The yoke carries the pistons' push out through a cylinder's slot to a guided carriage: 373 N along, 750 N down on top. 2,000 a year. Datum: bore axis at the carriage's middle; x along, z up.

- Barrel: 25 mm bore; slot 4 mm wide; top at z = 16.5, with a bed 8.6 mm wide and 1 mm deep above the slot.
- Piston tongues, 9.3 mm wide, enter from both ends; 4 mm pins at x = ±8 and ±20.
- A sealing band, 7.6 mm wide, passes over the tongues, its top at z = 8.9.
- A steel strip, 8 mm wide, passes through above the barrel at z = 18.7, on a slide 6 mm wide.
- Guide against the face y = 10: keyway 6.1 × 0.9 mm at z = 23.5; M4 screws at x = ±35.
- Top at z = 27.5: M4 threads at x = ±25 and ±50, y = ±6.5.
- End covers at x = ±57.5: M2.5 screws at y = ±6.5, z = 23.9; tenons 6 mm wide enter the strip's tunnel, their tops at z = 20.75.
- A sponge cord, 1.5 mm thick, lies along both lower edges at y = ±9.25 and wipes the barrel's top.

Head, strip tunnel, neck and fork can all share one section, so the yoke is extruded in 6063-T6. Below the head it is then cut back to a fork 56 mm long.

The neck is 3 mm thick, with 0.5 mm free on each side in the slot. Its length gives the strength: 373 N acting 17 mm below the head bends it with 373 × 17 / (3 × 56² / 6) = 4 MPa.

The fork's gap is 9.8 mm, so the tongues float with 0.25 mm on each side. Its roof at z = 9 just clears the dipped band, and both ends have a lead-in so that the band does not catch.

A key 6 mm high and 0.8 mm deep along one side fits the guide's keyway and sets the height. The covers' M2.5 holes have flat bottoms at 4.7 mm, because only 0.8 mm remains to the outer load threads. Tumbling takes off burrs that would cut the bands.

The part in CadQuery (millimetres):

```python
"""Yoke; z = 0 is the barrel's underside, 25.5 below the bore's axis."""

import math
import cadquery as cq

AXIS_Z = 25.5  # height of the bore's axis over the barrel's underside
LEAD = 0.3  # lead-in of holes and threads, and broken edges
EDGE_R = 0.4  # corners of extrusions
DRILL_POINT = 140
M_MAIN = 4
M_SMALL = 2.5
PITCH = {2.5: 0.45, 3: 0.5, 4: 0.7}
MAIN_CORE, MAIN_CLEAR = M_MAIN - PITCH[M_MAIN], 4.5
SMALL_CORE = M_SMALL - PITCH[M_SMALL]
BED_W = 8.6
CARRIAGE, COVER = 131, 8
YOKE = CARRIAGE - 2 * COVER
YOKE_W, YOKE_TOP, YOKE_UNDER = 20, 53, 42.4
LOAD_X, YOKE_LOAD_W = (-50, -25, 25, 50), 13  # mounting faces of the series: M4 at 100 and 50 mm pitch
YOKE_THREAD, YOKE_DRILL = 7, 8.1
CROSS_X, CROSS_Z = 35, 49
LINE_Z, LINE_DEPTH = 49.7, 0.3  # fine groove along the near side
TUNNEL_Z, TUNNEL_SIDE, RAMP_SLOT_AT = 43.9, 45.1, 0.4  # the strip's way
KEEL_W, KEEL_Z, KEEL_WALL, TUNNEL_TOP = 6.2, 43.2, 1.2, 46.3  # its floor takes the slide, its roof the covers' tenons; it stays under the cross holes
KEY_H = 6
KEY_OUT = 0.8
KEY_LEAD = (3, 0.5)
NECK_W, FORK = 3, 56
FORK_D, FORK_W, FORK_GAP, FORK_ROOF, FORK_FOOT, FORK_R = 24, 16, 9.8, 9, -6.5, 1  # about the bore's axis
ROOF_LEAD, ROOF_LEAD_ANGLE, ROOF_LEAD_AT = 1.5, 30, 1  # leads the band under the fork's roof
PIN_D, PINS_X = 4, (8, 20)
COVER_SCREW_W, COVER_SCREW_Z = 13, 49.4
COVER_THREAD = 4
COVER_DRILL = 4.7
WIPER_D = 1.5
REBATE_Z = 43.05  # squeezes the sponge wiper onto the barrel by 30 %
REBATE_HOOK = 20  # the roof of the yoke's rebate falls toward its mouth, and wedges the wiper in
BASE = (True, True, False)


def point_of(d):
    """How far a drill's point runs ahead of its full diameter."""
    return d / 2 / math.tan(math.radians(DRILL_POINT / 2))


def lean(length, degrees):
    return length * math.tan(math.radians(degrees))


def both_sides(half):
    """An outline from its right half."""
    return [*half, *[(-u, v) for u, v in reversed(half) if u]]


def holes(places, *steps, flat=False):
    """The room of stepped holes down from the places on a workplane; each step is (diameter, depth)."""
    points, top = [(0, 0), (steps[0][0] / 2 + LEAD, 0)], LEAD
    for d, depth in steps:
        points += [(d / 2, -top), (d / 2, -depth)]
        top = depth
    points.append((0, -top - (0 if flat else point_of(steps[-1][0]))))
    room = cq.Workplane("XZ").polyline(points).close().revolve(360, (0, 0, 0), (0, 1, 0)).val()
    return places.eachpoint(lambda loc: room.moved(loc), True)


def yoke_fork():
    """Neck through the slot, and the fork that the band passes."""
    gap = (
        cq.Workplane("XY", origin=(0, 0, AXIS_Z + FORK_ROOF - FORK_D))
        .box(YOKE, FORK_GAP, FORK_D, centered=BASE)
        .edges("|X")
        .fillet(FORK_R)
    )
    return (
        cq.Workplane("YZ", origin=(0, 0, AXIS_Z))
        .circle(FORK_D / 2)
        .extrude(YOKE / 2, both=True)
        .intersect(cq.Workplane("XY", origin=(0, 0, AXIS_Z + FORK_FOOT)).box(YOKE, FORK_W, FORK_D, centered=BASE))
        .union(cq.Workplane("XY", origin=(0, 0, AXIS_Z)).box(YOKE, NECK_W, YOKE_UNDER - AXIS_Z, centered=BASE))
        .cut(gap)
        .faces("<Z")
        .edges("|X")
        .fillet(EDGE_R)
    )


def yoke_head():
    """Head with the strip's tunnel, and the key."""
    side, rebate, hook = YOKE_W / 2, YOKE_W / 2 - WIPER_D, lean(WIPER_D / 2, REBATE_HOOK)
    head = [(KEEL_W / 2 + EDGE_R, KEEL_Z - KEEL_WALL), (KEEL_W / 2 + 2 * EDGE_R, YOKE_UNDER), (rebate, YOKE_UNDER), (rebate, REBATE_Z + hook), (side, REBATE_Z - hook),
            (side, LINE_Z - LINE_DEPTH), (side - LINE_DEPTH, LINE_Z), (side, LINE_Z + LINE_DEPTH), (side, YOKE_TOP - EDGE_R), (side - EDGE_R, YOKE_TOP)]
    tunnel = [(KEEL_W / 2, KEEL_Z), (KEEL_W / 2, TUNNEL_Z), (BED_W / 2, TUNNEL_Z), (BED_W / 2, TUNNEL_SIDE), (KEEL_W / 2, TUNNEL_SIDE + EDGE_R), (KEEL_W / 2, TUNNEL_TOP)]
    return (
        cq.Workplane("YZ")
        .polyline(both_sides(head))
        .close()
        .polyline(both_sides(tunnel))
        .close()
        .extrude(YOKE / 2, both=True)
        .union(cq.Workplane("XY", origin=(0, side, CROSS_Z)).box(YOKE, 2 * KEY_OUT, KEY_H))
    )


yoke = yoke_head().union(yoke_fork())

# Neck and fork are cut back, and the tunnel is opened for the strip's ramps
yoke = yoke.cut(
    cq.Workplane("XY")
    .pushPoints([(s * (FORK + YOKE) / 2, 0) for s in (-1, 1)])
    .rect(YOKE, YOKE_W)
    .extrude(YOKE_UNDER)
)
yoke = yoke.cut(
    cq.Workplane("XY", origin=(0, 0, YOKE_UNDER))
    .pushPoints([(s * ((FORK + YOKE) / 2 + RAMP_SLOT_AT), 0) for s in (-1, 1)])
    .slot2D(YOKE, BED_W)
    .extrude(TUNNEL_Z - YOKE_UNDER)
)

# Lead-in for the band at both ends of the fork's roof
lead_w = 2 * (ROOF_LEAD + ROOF_LEAD_AT)
yoke = yoke.cut(
    cq.Workplane("XY", origin=(0, 0, AXIS_Z + FORK_ROOF))
    .pushPoints([(s * (FORK / 2 + ROOF_LEAD_AT), 0) for s in (-1, 1)])
    .slot2D(NECK_W + lead_w, lead_w, 90)
    .extrude(lean(ROOF_LEAD + ROOF_LEAD_AT / 2, ROOF_LEAD_ANGLE), taper=90 - ROOF_LEAD_ANGLE)
)

# Lead-in at the key's four corners
for s, t in ((1, 1), (1, -1), (-1, 1), (-1, -1)):
    x, z = s * YOKE / 2, CROSS_Z + t * KEY_H / 2
    yoke = yoke.cut(
        cq.Workplane("XZ", origin=(0, YOKE_W / 2, 0))
        .polyline([(x, z), (x - s * KEY_LEAD[0], z), (x, z - t * KEY_LEAD[1])])
        .close()
        .extrude(-KEY_OUT)
    )

# Load threads, cross holes, pin holes and the covers' threads
load = cq.Workplane("XY", origin=(0, 0, YOKE_TOP)).pushPoints([(x, s * YOKE_LOAD_W / 2) for x in LOAD_X for s in (-1, 1)])
yoke = yoke.cut(holes(load, (M_MAIN, YOKE_THREAD), (MAIN_CORE, YOKE_DRILL)))

cross = cq.Workplane("XZ", origin=(0, -YOKE_W / 2, 0)).pushPoints([(x, CROSS_Z) for x in (-CROSS_X, 0, CROSS_X)])
yoke = yoke.cut(holes(cross, (MAIN_CLEAR, YOKE_W + KEY_OUT)))

pins = cq.Workplane("ZX", origin=(0, FORK_W / 2, 0)).pushPoints([(AXIS_Z, s * x) for x in PINS_X for s in (-1, 1)])
yoke = yoke.cut(holes(pins, (PIN_D, FORK_W)))

for s in (-1, 1):
    end = cq.Plane(origin=(s * YOKE / 2, 0, COVER_SCREW_Z), xDir=(0, 1, 0), normal=(s, 0, 0))
    screws = cq.Workplane(end).pushPoints([(t * COVER_SCREW_W / 2, 0) for t in (-1, 1)])
    yoke = yoke.cut(holes(screws, (M_SMALL, COVER_THREAD), (SMALL_CORE, COVER_DRILL), flat=True))

result = yoke
```
